Two computers of a service robot, 0.5 kg each, hang one above the other on the back of its column and are changed from behind with the rear cover off; this piece carries them. Measured from its centre, the column offers M4 threads at 55 mm to either side and 134 mm up and down, in the flat rear faces of two 25 mm square tubes. Each computer is 146 x 102 mm, is centred 75 mm above or below the middle, takes M4 screws on a pattern of 162 x 80 mm and has plugs on all four edges, 16 mm behind its base; between them a round panel connector needs a 20 mm neck hole, 26 mm toward the robot's left. The robot shakes over sills, the air is dry, and 300 are made a year.

The load is only 10 N, so the piece needs flatness and access more than strength. A 2 mm sheet of 5052 aluminium, 196 mm wide and 284 mm high, covers both hole patterns. A flange along each long side, reaching 10 mm past the sheet, stiffens it. The flanges point forward, past the outsides of the tubes, because behind the sheet they would crowd the plugs and leads at the computers' sides.

The computers must come off from behind, where nobody can hold a nut. So eight 6 mm holes take M4 rivet nuts. Four 4.5 mm holes pass the screws into the column, and a 20.3 mm hole between the computers takes the connector.

The blank is laser cut and bent twice, with an inside radius of 2 mm, which 5052 stands well. The holes for the rivet nuts are drilled, and the piece is anodised.

CAD program (CadQuery, mm):

```python
"""Computer tray. Its flanges point forward, away from the computers' plugs."""

import cadquery as cq

SIDES = (1, -1)
CLEAR = {2: 2.4, 3: 3.4, 4: 4.5, 5: 5.5, 6: 6.6, 8: 9}  # ISO 273 holes for screws
RIVET_NUT = {3: 5, 4: 6, 5: 7}
SHEET_T = 2
TUBE_X = 55
TRAY_SIZE = (196, 284)
TRAY_FLANGE = 10
TRAY_SCREWS = 268
HATCH_PLUG_AT, HATCH_PLUG_D = (-26, 0), 20  # the connector, from the tray's centre as seen from behind: x runs to the robot's right
COMPUTER_HOLES = (162, 80)
COMPUTER_PITCH = 150


def grid(width, length, x=0, y=0):
    """The corners of a rectangular hole pattern."""
    return [(x + i * width / 2, y + j * length / 2) for j in SIDES for i in SIDES]


def block(width, height, radius):
    """A block as long as the tray, up from the flanges' ends, with its two upper edges rounded."""
    return (
        cq.Workplane("XY", origin=(0, -TRAY_FLANGE, 0))
        .box(width, height, TRAY_SIZE[1], centered=(True, False, True))
        .edges("|Z and >Y")
        .fillet(radius)
    )


TRAY_HOLES = grid(2 * TUBE_X, TRAY_SCREWS)
COMPUTER_SCREWS = [at for end in SIDES for at in grid(*COMPUTER_HOLES, 0, end * COMPUTER_PITCH / 2)]

back = cq.Plane(origin=(0, SHEET_T, 0), xDir=(-1, 0, 0), normal=(0, 1, 0))
tray = block(TRAY_SIZE[0], TRAY_FLANGE + SHEET_T, 2 * SHEET_T).cut(
    block(TRAY_SIZE[0] - 2 * SHEET_T, TRAY_FLANGE, SHEET_T)
)
tray = (
    tray.copyWorkplane(cq.Workplane(back))
    .pushPoints(TRAY_HOLES)
    .hole(CLEAR[4], SHEET_T)
    .pushPoints([HATCH_PLUG_AT])
    .hole(HATCH_PLUG_D + 0.3, SHEET_T)
    .pushPoints(COMPUTER_SCREWS)
    .hole(RIVET_NUT[4], SHEET_T)
)

result = tray
```
